- 3,000 a year, for the valve of a laboratory flask. Gloved fingers turn this grip to tighten the valve's bonnet with 0.5 N m, and to undo it for cleaning.
- Heights count up from the grip's lower face, on the valve's axis.
- Bonnet, entered from below: 15.1 mm body up to 8.5, widening by 1° a side below 5.5. Ten ribs of 0.7 mm radius, centred on a 15 mm circle, run from 0 to 5.5 and taper by 1°.
- Knob above: 19.5 mm across, rim at 8.2 when shut. Its mouth is a 45° cone, from 18.5 mm at the rim to 14 mm inside. Under load, tolerances and creep it may sink 0.9 mm further and must not touch.
- Nearest glass: 15 mm from the axis.
- Autoclaved at 121 °C.

The knob must never land on this grip, or the valve wouldn't shut. So the top is a cone that nests in the knob's mouth and leaves the knob 0.95 mm to sink, while the grip still gets 8.5 mm of height.

It is moulded in PP, which bears the autoclave, in two plain halves parted at the lower chamfer. The grip and the lower bore have draft and nothing is undercut, so the tool stays cheap.

At 19.5 mm across, 0.5 N m is about 26 N at each of two fingers, and ten flutes 0.7 mm deep give them hold. The grooves for the bonnet's ribs lie behind the lands between the flutes. That keeps about 1.45 mm of wall between the lower chamfer and the cone; behind the flutes only 0.75 mm would be left.

The 15 mm bore is 0.1 mm tight on the body. The grooves have 0.1 mm of play round the ribs and end at 5.5 mm, so the rib ends take the push of assembly.

CAD program (FreeCAD, mm):

```python
"""Collar."""

from math import radians, tan
import FreeCAD as App
import Part
from FreeCAD import Vector

LEAD_IN = 0.5  # eases the mouth of the bore
GRIP_D = 19.5
FLUTES, FLUTE_R, FLUTE_DEPTH = 10, 1.7, 0.7
DRAFT = 1
EDGE_LAND = 0.5
SLOPE = tan(radians(DRAFT))
COLLAR_H = 8.5
COLLAR_CHAMFER = 0.6
COLLAR_BORE = 15
RIB_R, RIB_H, RIB_PLAY = 0.7, 5.5, 0.1  # ribs on the bonnet take the collar's torque, and their ends its push

AXIS = Vector(0, 0, 1)


def polar(shape, start_angle=0):
    """Copies of a shape around the axis, one for each flute."""
    return [shape.rotated(Vector(), AXIS, start_angle + i * 360 / FLUTES) for i in range(FLUTES)]


def cut_flutes(body, start, height, cone):
    """Round flutes along a grip that narrows upward at the angle cone."""
    lean = tan(radians(cone))
    center = Vector(GRIP_D / 2 - start * lean + FLUTE_R - FLUTE_DEPTH, 0, start)
    profile = Part.Face(Part.Wire(Part.makeCircle(FLUTE_R, center)))
    flute = profile.extrude(Vector(-lean, 0, 1) * height)
    return body.cut(polar(flute))


def rib_grooves(radius):
    """One groove for a rib behind each land of the collar's grip."""
    # Starting on the -X side keeps each cone's seam in the open bore
    groove = Part.makeCone(radius, radius - RIB_H * SLOPE, RIB_H, Vector(-COLLAR_BORE / 2, 0, 0))
    return polar(groove, 180 / FLUTES)


grip_r, bore_r, edge = GRIP_D / 2, COLLAR_BORE / 2, COLLAR_CHAMFER
cone_h = grip_r - bore_r - EDGE_LAND
top_r = grip_r - (COLLAR_H - cone_h - edge) * SLOPE
mouth_r = bore_r + (RIB_H - LEAD_IN) * SLOPE

collar = Part.makeCone(grip_r - edge, grip_r, edge).multiFuse([
    Part.makeCone(grip_r, top_r, COLLAR_H - cone_h - edge, Vector(0, 0, edge)),
    Part.makeCone(top_r, bore_r + EDGE_LAND, cone_h, Vector(0, 0, COLLAR_H - cone_h)),
])
bore = Part.makeCone(bore_r + LEAD_IN, mouth_r, LEAD_IN).multiFuse([
    Part.makeCone(mouth_r, bore_r, RIB_H - LEAD_IN, Vector(0, 0, LEAD_IN)),
    Part.makeCylinder(bore_r, COLLAR_H, Vector(0, 0, RIB_H)),
])
# The turn puts the bore's seam in a rib groove, where it splits no face
collar = collar.cut(bore.rotated(Vector(), AXIS, 180 / FLUTES))
collar = cut_flutes(collar, 0, 2 * COLLAR_H, DRAFT)
collar = collar.cut(rib_grooves(RIB_R + RIB_PLAY))

result = collar
Part.show(result)
```
